On each side of a small combat robot one gearmotor drives two wheels through spur gears. A single part must hold the motor and set the gear centres. Four a year.

Datum: the motor's axis where it meets the hull wall; x outward, y rearward, z up.

- Gearmotor: 22 mm body ending at x 27, 10 mm pilot, four M2 threads on a 17 mm circle. It goes in from the hull side.
- Wheel axles at y ±40, each in a bush with a 7 mm sleeve and an 11 mm flange, 1.5 mm thick. The flange's outer face lies at x 4.
- Tyres, 52 mm in diameter, at x 5 to 29; the pinion starts at x 29.5. Its inner face has a recess, 26 mm across and 3 mm deep, for the heads of the motor's screws.
- Floor plate at z −21.5, with an M3 screw from below at x 15, y 0. Deck above z 21.
- Peak pinion torque 0.57 N m, plus knocks through the wheels.
- The motor needs air. Its can lies inside the hull, at x −6 to −17, over two slots in the floor plate.

Gear centres matter most here, so both bush seats and the motor's bore belong in one piece. Sintered PA12 gives the shape without tooling, and the bush seats are then reamed in one jig to 7.05 mm at y ±40. The peak tooth force is modest: 0.57/0.01875 = 30 N.

A plate 102 mm long and 4 mm thick lies on the hull wall, with the bush flanges sunk flush. Two openings right through lighten it.

The cradle stands out 29 mm. It is 24 mm wide, which leaves 2 mm to each tyre. Round the 22.4 mm bore the walls would be only 0.8 mm thick at axis height, so I open them there with a 13 mm high window, which also lets air to the gearbox. It does nothing for the motor's can, which breathes through the slots in the floor plate; those must stay open. Where the walls begin again they are 2.9 mm thick.

A 2 mm end face takes the four M2 screws. A 10 mm wide foot holds an M3 insert for the floor screw.

The part in CadQuery (millimetres):

```python
"""Drive rail. Origin: on the gearmotor's axis at the chassis wall; x outward."""

import cadquery as cq

GAP = 0.2  # radial play round the gearbox, its pilot and the bush flanges
BASE_Z, BASE_T = 3, 1.5
FLOOR_Z = BASE_Z + BASE_T
CHASSIS_X = 53
BOSS_D, BOSS_H = 8, 8
TYRE_D = 52
TYRE_W = 24
TYRE_X = 58
MODULE = 2.5
GEAR_TEETH = 17
PINION_TEETH = 15
AXLE_Z = TYRE_D / 2
MESH = MODULE * (GEAR_TEETH + PINION_TEETH) / 2
BUSH_D, BUSH_FLANGE_D, BUSH_FLANGE_T, BUSH_PLAY = 7, 11, 1.5, 0.05
RAIL_T, RAIL_TOP = 4, 46
RAIL_L, RAIL_CORNER = 102, 14
RAIL_POCKET_Y, RAIL_POCKET = 23, (18, 32, 4)
CRADLE_W, CRADLE_TOP, CRADLE_OPEN, CRADLE_FACE, CRADLE_SCREW_X, TYRE_ROOM = 24, 39.5, 13, 2, 68, 1.5
GEARBOX_D = 22
GEARBOX_PCD = 17
GEARBOX_PILOT_D = 10
CLEAR = {2: 2.4, 3: 3.4, 4: 4.5}
LEAD_IN = 0.3
SIDES = (1, -1)

low, reach = FLOOR_Z - AXLE_Z, TYRE_X + TYRE_W - CHASSIS_X

pocket_l, pocket_h, pocket_r = RAIL_POCKET
pockets = (
    cq.Workplane("YZ")
    .pushPoints([(s * RAIL_POCKET_Y, -1) for s in SIDES])
    .rect(pocket_l, pocket_h)
    .extrude(RAIL_T)
    .edges("|X")
    .fillet(pocket_r)
)
plate = (
    cq.Workplane("YZ")
    .moveTo(0, low)
    .rect(RAIL_L, RAIL_TOP - FLOOR_Z, centered=(True, False))
    .extrude(RAIL_T)
    .edges("|X and <Z")
    .chamfer(RAIL_CORNER)
    .cut(pockets)
)

# cradle between the tyres
tyres = (
    cq.Workplane("YZ")
    .pushPoints([(s * MESH, 0) for s in SIDES])
    .circle(TYRE_D / 2 + TYRE_ROOM)
    .extrude(reach)
)
cradle = (
    cq.Workplane("YZ")
    .moveTo(0, low)
    .rect(CRADLE_W, CRADLE_TOP - FLOOR_Z, centered=(True, False))
    .extrude(reach)
    .cut(tyres)
)
open_depth = reach - RAIL_T - CRADLE_FACE
opening = cq.Workplane("YZ", origin=(RAIL_T, 0, 0)).rect(2 * CRADLE_W, CRADLE_OPEN).extrude(open_depth)
notches = (
    cq.Workplane("YZ", origin=(RAIL_T, 0, 0))
    .pushPoints([(s * CRADLE_W / 2, low) for s in SIDES])
    .rect(CRADLE_W - BOSS_D - 2, 2 * BOSS_H)
    .extrude(open_depth)
)
rail = plate.union(cradle).cut(opening).cut(notches)

# seats of the axles' bushes
rail = (
    rail.copyWorkplane(cq.Workplane("YZ", origin=(RAIL_T, 0, 0)))
    .pushPoints([(s * MESH, 0) for s in SIDES])
    .cboreHole(BUSH_D + BUSH_PLAY, BUSH_FLANGE_D + 2 * GAP, BUSH_FLANGE_T)
)

wall = cq.Workplane("ZY")
rail = (
    rail.copyWorkplane(wall)
    .cskHole(GEARBOX_D + 2 * GAP, GEARBOX_D + 2 * (GAP + LEAD_IN), 90, depth=reach - CRADLE_FACE)
    .copyWorkplane(wall)
    .hole(GEARBOX_PILOT_D + 2 * GAP)
    .copyWorkplane(wall)
    .polarArray(GEARBOX_PCD / 2, 45, 360, 4)
    .hole(CLEAR[2])
)

screw = (
    cq.Workplane("XY", origin=(CRADLE_SCREW_X - CHASSIS_X, 0, low))
    .circle(2)
    .extrude(BOSS_H - 1)
)
result = rail.cut(screw)
```
